A wind rotor stands on the shaft of a generator. The generator's top cover holds the upper bearing and keeps out snow. Two are needed a year.

Datum: the top face of the aluminium housing, z upward.
- Housing: 172 mm outside, bore 150.06 mm, six M5 threads on a 161 mm circle.
- Bearing: 68 mm outside, 15 mm wide, from z = -6 to 9. The lower bearing fixes the shaft, so this one must be free to shift by a few tenths.
- Shaft seal: 80 mm outside, 8 mm wide, on a 60 mm track that starts at z = 12.
- The rotor's hub turns above, its underside at z = 32.
- The bearing pushes sideways with 3.4 kN in a storm.
- Temperature: -30 °C to 20 °C, in drifting snow.

Everything here is round and must share one axis, so I turn the cover from 6061-T6. It shrinks at the same rate as the housing. Pilot and bearing seat are cut in one set-up, because any error between them would tilt the shaft.

The pilot is 150.02 mm across and 6 mm deep. It takes the side load: 3400 / (150 x 6) is about 4 MPa. The screws, through 5.5 mm holes in an 8 mm flange, only hold the cover down.

The bearing seat is 68.03 mm. At -30 °C aluminium closes on steel by 68 x 11.8e-6 x 50 = 0.040 mm, so the ring ends up a light push fit instead of being squeezed hard. The seat is 15.5 mm deep, which leaves 0.5 mm of float.

A cone leads up to the seal's seat, 9 mm deep. The top ends at z = 24, 8 mm below the turning hub.

The part in CadQuery (millimetres):

```python
"""Generator cover. The housing's top face, the brief's datum, lies at z = 112 here."""

import math
import cadquery as cq

CLEAR = {3: 3.4, 4: 4.5, 5: 5.5, 6: 6.6, 8: 9, 10: 11, 12: 13.5, 16: 16.5}


def corners(profile):
    """The points of a turned profile; a third number breaks that corner by a chamfer of this size."""
    points = []
    for before, (r, z, *size), after in zip(profile[-1:] + profile[:-1], profile, profile[1:] + profile[:1]):
        for other in (before, after) if size else ():
            part = size[0] / math.dist((r, z), other[:2])
            points.append((r + (other[0] - r) * part, z + (other[1] - z) * part))
        if not size:
            points.append((r, z))
    return points


SEAL_D = 80
GEN_D = 172
GEN_TOP = 112
GEN_SCREWS = (161, 6)  # pitch circle diameter, count
GEN_STATOR = 150
BIG_W = 15
BIG_Z = (8, 106)
BIG_SEAT = 68.03
GEN_SEAL_Z = 127
GEN_COVER = [(BIG_SEAT / 2, BIG_Z[1], 0.8), (GEN_STATOR / 2 + 0.01, BIG_Z[1], 0.8), (GEN_STATOR / 2 + 0.01, GEN_TOP), (GEN_D / 2, GEN_TOP, 0.5),
             (GEN_D / 2, GEN_TOP + 8, 1), (72, GEN_TOP + 8), (48, GEN_SEAL_Z + 2),
             (48, GEN_SEAL_Z + 9, 1), (SEAL_D / 2, GEN_SEAL_Z + 9, 0.6), (SEAL_D / 2, GEN_SEAL_Z), (31.5, GEN_SEAL_Z), (31.5, BIG_Z[1] + BIG_W + 0.5),
             (BIG_SEAT / 2, BIG_Z[1] + BIG_W + 0.5)]


def make_generator_cover():
    diameter, count = GEN_SCREWS
    screws = (
        cq.Workplane("XY", origin=(0, 0, GEN_TOP + 8))
        .polarArray(diameter / 2, 0, 360, count)
        .circle(CLEAR[5] / 2)
        .extrude(-8)
    )
    return (
        cq.Workplane("XZ")
        .polyline(corners(GEN_COVER))
        .close()
        .revolve(360, (0, 0), (0, 1))
        .cut(screws)
    )


result = make_generator_cover()
```
